- Purpose: steady the free end of a robot's shoulder hub. A gear bearing on the other side already locates the hub and carries its tilting loads.
- Datum: the outer face of a 12 mm thick support plate, and the shoulder axis.
- The plate has a 30 mm bore and three M3 threads on a 37 mm circle. Its round top is 50 mm across.
- Bearing: 15 x 24 x 5 mm, fixed on the hub's 15 mm axle. Its outer end lies 0.5 mm inside the datum; the axle ends 1 mm outside.
- Plate and axle may be out of line by 0.1 mm. The bearing must stay free to move lengthwise.
- Share of the load: at most the link's weight, about 90 N.
- Slow swinging, indoors; one piece a year.

Two bearings on one axis fight each other if their supports do not line up, so this housing finds its own place. Its 29 mm body has 0.5 mm all round in the plate's bore. The 3.4 mm screw holes let it shift 0.2 mm each way, twice the expected error. It is slipped over the bearing and then tightened.

The seat is 24.04 mm, a sliding fit, and 8 mm deep. The bearing can float lengthwise, with 0.5 mm before it meets the lip. The lip's 21.5 mm hole clears the axle.

The flange is 44 mm across and 3 mm thick. It covers the screw heads, which reach 42.5 mm, and stays within the plate's round top.

It is turned from 6061-T6. Flange face and seat are cut in one chucking, so the seat stands square when the screws pull the flange flat.

The model, in FreeCAD:

```python
"""Bearing housing. The gear's own bearing locates the hub. This goes on last, finds its place on the stub's bearing, and is tightened there; the bearing floats along it."""

import math
import FreeCAD as App
import Part
from FreeCAD import Vector

PLAY = 0.04
LEAD = 0.5
CLEAR = {2.5: 2.9, 3: 3.4, 4: 4.5, 5: 5.5, 6: 6.6, 8: 9, 10: 11, 16: 18}


def circle(d, count, start=0):
    """Points evenly spaced on a pitch circle."""
    return [polar(d / 2, start + 360 * k / count) for k in range(count)]


def polar(r, angle):
    return r * math.cos(math.radians(angle)), r * math.sin(math.radians(angle))


CARTRIDGE_D, CARTRIDGE_L, CARTRIDGE_FLANGE, CARTRIDGE_T, CARTRIDGE_SCREWS = 29, 8, 44, 3, circle(37, 3, 90)  # the support bearing's housing
SMALL_BEARING = (15, 24, 5)
SMALL_LIP = 21.5


def above(points, z):
    """Places on a face that looks up."""
    return [Vector(x, y, z) for x, y in points]


def half_section(*points):
    """The (r, z) outline of a round piece from its corners (diameter, z) or (diameter, z, chamfer)."""
    plain, outline = [Vector(p[0] / 2, 0, p[1]) for p in points], []
    for k, point in enumerate(points):
        ends = (plain[k - 1], plain[(k + 1) % len(plain)]) if len(point) > 2 else ()
        outline += [plain[k] + (end - plain[k]).normalize() * point[2] for end in ends] or [plain[k]]
    return outline


def turned(outline):
    face = Part.Face(Part.makePolygon(outline + outline[:1]))
    return face.revolve(Vector(0, 0, 0), Vector(0, 0, 1), 360)


def holes(places, d, depth):
    return [Part.makeCylinder(d / 2, depth, place, Vector(0, 0, -1)) for place in places]


def screw_holes(places, m, depth):
    """Clearance holes."""
    return holes(places, CLEAR[m], depth)


CARTRIDGE_SECTION = half_section(
    (SMALL_BEARING[1] + PLAY, -CARTRIDGE_L, LEAD), (CARTRIDGE_D, -CARTRIDGE_L, LEAD), (CARTRIDGE_D, 0), (CARTRIDGE_FLANGE, 0, 0.3), (CARTRIDGE_FLANGE, CARTRIDGE_T, LEAD),
    (SMALL_LIP, CARTRIDGE_T, LEAD), (SMALL_LIP, 0), (SMALL_BEARING[1] + PLAY, 0))

part = turned(CARTRIDGE_SECTION)
part = part.cut(screw_holes(above(CARTRIDGE_SCREWS, CARTRIDGE_T), 3, CARTRIDGE_T))

result = part
Part.show(result)
```
